Lifting tongs for car batteries have two crossed arms, which the battery's weight closes on its side walls. This part serves as both, the second turned half round about the vertical, flat against the first.

Measured from the pivot axis:
- The arm turns freely on a 7.8 mm pin.
- A carrying strap, 25 mm wide, seats on an outward-facing flat 111.7 mm out, at pivot height with the arm level, its top leaning 3° outward. A 6.2 mm pin holds it, 12.4 mm from the plane where the arms meet, toward the other arm.
- Cases are 127 to 175 mm wide, centred under the pivot, in smooth polypropylene. Only their upper 80 mm is free.
- Both arms must swing level.

Each jaw carries 133 N and presses with up to 742 N on the widest case, 292 N on the narrowest; 1.5 times this mustn't bend it. Damp garages; 100,000 a year.

At 100,000 a year a progressive die makes this flat L with a bent tab from 3 mm cold-rolled HC380LA strip, zinc plated after bending. This steel takes the tab's 3 mm inside radius, where ordinary structural S355 could crack.

The jaw's inner edge is 89.5 mm from the pivot, so level arms open to 179 mm. Its back is at 104 mm, and the bend starts at 105.5 mm so that each tab clears the other arm's jaw.

The arm tilts about 3° on the widest case and 22° on the narrowest. The tooth row therefore curves at R100 below a short straight, and some teeth always lie along the wall. Their points have a radius of only 0.2 mm, to bite the plastic.

The jaw bends most at the top of the row on a narrow case, so the first three notches are shallower and rounder than the rest.

The tab hole's edge is 6.25 mm from the bend, two thicknesses, so that bending doesn't distort it. The spare 6.5 mm hole pilots the strip in the die.

The part in CadQuery (millimetres):

```python
"""Arm."""

from math import cos, radians, sin, tan
import cadquery as cq

ARM_T = 3
ARM_W = 20
JAW_BACK = 104  # pivot to the jaw's outer edge
JAW_FACE = 89.5  # pivot to the jaw's inner edge
JAW_L = 77.5  # pivot to the jaw's tip, before rounding
ELBOW_R = 12
CROOK_R = 10
TIP_R = 3
TOOTH_PITCH = 5.2
POINT_R = 0.2  # sharp enough to bite a plastic case
NOTCHES = [(2, 4), (2, 3), (2.3, 2.5)] + 7 * [(2.6, 2)]
ROW_START = 24  # pivot to the first notch
ROW_STRAIGHT = 2 * TOOTH_PITCH
ROW_R = 100  # below the straight the row is convex, so that two points or more meet a case of any width
PIVOT_HOLE_D = 8
HOLE_D = 6.5
SPARE_AT = 12  # spare hole, which pilots the strip in the die
BEND_AT = 105.5
BEND_R = 3
BEND_ANGLE = 89
BEND_LEAN = 3  # the tab's top leans outward, which winds up the strap to close the jaws on the narrowest case
TAB_W = ARM_W / cos(radians(BEND_LEAN))
TAB_L = 19  # beyond the bend
TAB_HOLE_AT = 9.5
TAB_R = 4
BEND = cq.Location((BEND_AT, BEND_R, 0), (0, 1, 0), BEND_LEAN)  # z is the bend's axis
TAB = (
    BEND
    * cq.Location((0, 0, 0), (0, 0, 1), BEND_ANGLE)
    * cq.Location((0, -BEND_R, 0), (1, 0, 0), 90)
)  # x along the tab, z out through it


def jaw_corners():
    """(x, z, radius) from the crook, down the teeth and round the tip to the elbow."""
    corners = [(-JAW_FACE, -ARM_W / 2, CROOK_R)]
    for i in range(2 * len(NOTCHES) + 1):
        depth, radius = NOTCHES[i // 2] if i % 2 else (0, POINT_R)
        run = i * TOOTH_PITCH / 2
        straight = min(run, ROW_STRAIGHT)
        angle, r = (run - straight) / ROW_R, ROW_R - depth
        corners.append((-JAW_FACE - ROW_R + r * cos(angle), -ROW_START - straight - r * sin(angle), radius))
    return corners + [(-JAW_BACK, -JAW_L, TIP_R), (-JAW_BACK, ARM_W / 2, ELBOW_R)]


corners, lean = jaw_corners(), ARM_W / 2 * tan(radians(BEND_LEAN))
outline = [(BEND_AT - lean, -ARM_W / 2), (BEND_AT + lean, ARM_W / 2), *[c[:2] for c in reversed(corners)]]

shank = cq.Sketch().polygon(outline + outline[:1])
for x, z, radius in corners:
    shank.reset().vertices(cq.selectors.NearestToPointSelector((x, z, 0))).fillet(radius)
shank.reset().circle(PIVOT_HOLE_D / 2, mode="s")
shank.push([(SPARE_AT, 0)]).circle(HOLE_D / 2, mode="s").reset()

# x of this plane runs down the bend's axis
bend = (
    cq.Workplane(cq.Plane(BEND * cq.Location((0, 0, 0), (0, 1, 0), 90)))
    .center(0, 0)
    .moveTo(0, -BEND_R - ARM_T / 2)
    .rect(TAB_W, ARM_T)
    .revolve(BEND_ANGLE, (0, 0, 0), (-1, 0, 0))
)

tab = (
    cq.Sketch()
    .push([(TAB_L / 2, 0)])
    .rect(TAB_L, TAB_W)
    .reset()
    .vertices(">X")
    .fillet(TAB_R)
    .reset()
    .push([(TAB_HOLE_AT, 0)])
    .circle(HOLE_D / 2, mode="s")
    .reset()
)

result = (
    cq.Workplane("XZ")
    .placeSketch(shank)
    .extrude(ARM_T)
    .union(bend)
    .union(cq.Workplane(cq.Plane(TAB)).placeSketch(tab).extrude(ARM_T))
)
```
